Dropped screws and fingers must stay off the guide rails of a moving table, so each of the two table axes on a bench machine has a fixed cover; the shop needs 600 a year. It spans the 474 mm between two end plates and rests near each end on a block 25 long, 111 wide and 14 high over the deck. Under it a carriage runs the whole way, 22 high over the deck in the middle, screw heads included; the carriage passes outward below 10 and rises again from 60 mm beside the axis, to carry a table over the cover with its underside 29 over the deck. The end plates have M3 holes 52 beside the axis and 21 up, and a hand may lean on the middle with 50 N.

A shallow channel with the same section all along suits an extrusion in 6063-T6; sawing and four tapped holes finish it. It is 112 mm wide, which leaves 4 mm to the carriage's risers. The skirts end 14 mm over the deck, on the end blocks, and the carriage passes beneath them. The roof's top lies 3 mm under the table, and its underside 1.5 mm over the carriage's screw heads.

That gap sets the stiffness. With 2.5 mm walls and 12 mm deep sides the section has about 2,400 mm⁴. Between supports 449 mm apart, 50 N bends it 50 × 449³ / (48 × 70,000 × 2,400) = 0.56 mm, so it stays clear of the carriage.

Screw ports in the two upper corners take the end plates' M3 threads. No screw breaks the top, where loose screws would collect in its head.

The cover as drawn doesn't keep fingers out: one fits through the 14 mm gap under a skirt and reaches the rail, 24.5 mm behind the skirt's outer face. Longer skirts can't cure that: so near the rail ISO 13857 allows a slot 8 mm high at most, and the carriage needs 10 mm of the gap. No fixed cover that lets this carriage through meets the need, so it stays open. Before the cover is made, the lead engineer must choose between a guard that keeps hands away from the moving tables and stops them when it is opened, and a light curtain that stops them before a hand gets there. The guard costs less; the curtain leaves the tables open for loading. Until one of them is fitted, the tables mustn't run.

The part in CadQuery (millimetres):

```python
"""Y cover. It lies along x, with x = 0 at its middle; z = 0 is 1 mm under the deck's top, so heights here are 1 more than over the deck."""

import cadquery as cq

COVER_WALL = 2.5
Y_FRONT = 44
Y_REAR = 522
Y_COVER_HALF, Y_COVER_TOP, Y_SKIRT_S, Y_PORT_V, Y_PORT_S = 56, 27, 15, 52, 22
Y_PLATE_T = 2
BOTH = (-1, 1)
PORT_D, PORT_BOSS, PORT_SLIT = 2.5, 3.4, 1.3  # extruded screw ports for M3
TAP_D, TAP_DEPTH = 3, 8

Y_BLOCKS_U = (Y_FRONT + Y_PLATE_T, Y_REAR - Y_PLATE_T)
Y_COVER_L = Y_BLOCKS_U[1] - Y_BLOCKS_U[0]

inner, under = Y_COVER_HALF - COVER_WALL, Y_COVER_TOP - COVER_WALL
spots = [(side * Y_PORT_V, Y_PORT_S) for side in BOTH]
start = cq.Workplane("YZ", origin=(-Y_COVER_L / 2, 0, 0))

# top and skirts
cover = (
    start.polyline(
        [
            (inner, under),
            (inner, Y_SKIRT_S),
            (Y_COVER_HALF, Y_SKIRT_S),
            (Y_COVER_HALF, Y_COVER_TOP),
            (-Y_COVER_HALF, Y_COVER_TOP),
            (-Y_COVER_HALF, Y_SKIRT_S),
            (-inner, Y_SKIRT_S),
            (-inner, under),
        ]
    )
    .close()
    .extrude(Y_COVER_L)
    .edges("|X and >Z")
    .fillet(1)
)

# screw ports, with slits that open toward the inside
cover = cover.union(start.pushPoints(spots).circle(PORT_BOSS).extrude(Y_COVER_L))
cover = cover.cut(start.pushPoints(spots).circle(PORT_D / 2).extrude(Y_COVER_L))
for (y, z), turn in zip(spots, (-45, -135)):
    slit = (
        cq.Workplane("XY")
        .box(Y_COVER_L, PORT_BOSS + 0.2, PORT_SLIT, centered=(True, False, True))
        .rotate((0, 0, 0), (1, 0, 0), turn)
        .translate((0, y, z))
    )
    cover = cover.cut(slit)

# M3 threads in both ends of the ports
for end in BOTH:
    threads = (
        cq.Workplane("YZ", origin=(end * Y_COVER_L / 2, 0, 0))
        .pushPoints(spots)
        .circle(TAP_D / 2)
        .extrude(-end * TAP_DEPTH)
    )
    cover = cover.cut(threads)

result = cover
```
